- Carries the rope pulley in the end cap of a camera slider.
- Datum: the middle of the pin's axis.
- The pulley is 13.5 mm wide with a 6.1 mm bore, and turns freely in a pocket 16 mm wide.
- On both sides of the pocket the cap has a round-bottomed bed, 6.1 mm wide. The bed allows 33.4 mm of length overall.
- Two M3 × 8 button-head screws, 13 mm either side of the datum, hold the pin in the bed. Their heads are 5.7 mm across. Their tapped holes begin 3 mm beyond the axis and are threaded 5.3 mm deep.
- The rope pulls the pulley with 145 N, straight out of the bed toward the screw heads.
- The pin must not turn. It is used outdoors.
- 5,000 a year.

The screws take the whole load, so the pin is a beam on supports 26 mm apart. With 145 N spread over the pulley, the middle sees 72.5 × 9.6 = 696 N mm. A 6 mm round has a section modulus of 21.2 mm³, which gives 33 MPa. The thinner ends, at the flats' steps, see 72.5 × 3.5 / 7.4 = 34 MPa. That is low for stainless 303, which also stands rain.

Ground bar already has the running surface, so the pin is only sawn to 33 mm, flatted and drilled.

Each flat lies 0.5 mm to the head side of the axis and leaves 3.5 mm of metal. An 8 mm screw then has 4.5 mm in its thread. The flats begin 9.5 mm from the middle, outside the pocket, so the pulley runs on full round bar and the screw heads clear the step by 0.65 mm. Screws through 3.4 mm holes also stop the pin from turning.

The model, in CadQuery:

```python
"""Pulley pin. It lies along X, with a flat for a screw's head at each end."""

import cadquery as cq

PULLEY_PIN_D = 6
PULLEY_PIN_LENGTH = 33
PIN_FLAT_X, PIN_FLAT_Z, PIN_HOLE_D = 9.5, -0.5, 3.4  # two screws pass through the pin's flats and draw it into its cradle
KEEPER_X = 13
FAR = 100

pin = (
    cq.Workplane("YZ")
    .workplane(offset=-PULLEY_PIN_LENGTH / 2)
    .circle(PULLEY_PIN_D / 2)
    .extrude(PULLEY_PIN_LENGTH)
)
flats = (
    cq.Workplane("XY")
    .workplane(offset=PIN_FLAT_Z)
    .rarray(2 * PIN_FLAT_X + FAR, 1, 2, 1)
    .rect(FAR, FAR)
    .extrude(-PULLEY_PIN_D)
)
holes = (
    cq.Workplane("XY")
    .workplane(offset=-PULLEY_PIN_D)
    .rarray(2 * KEEPER_X, 1, 2, 1)
    .circle(PIN_HOLE_D / 2)
    .extrude(2 * PULLEY_PIN_D)
)

result = pin.cut(flats).cut(holes)
```
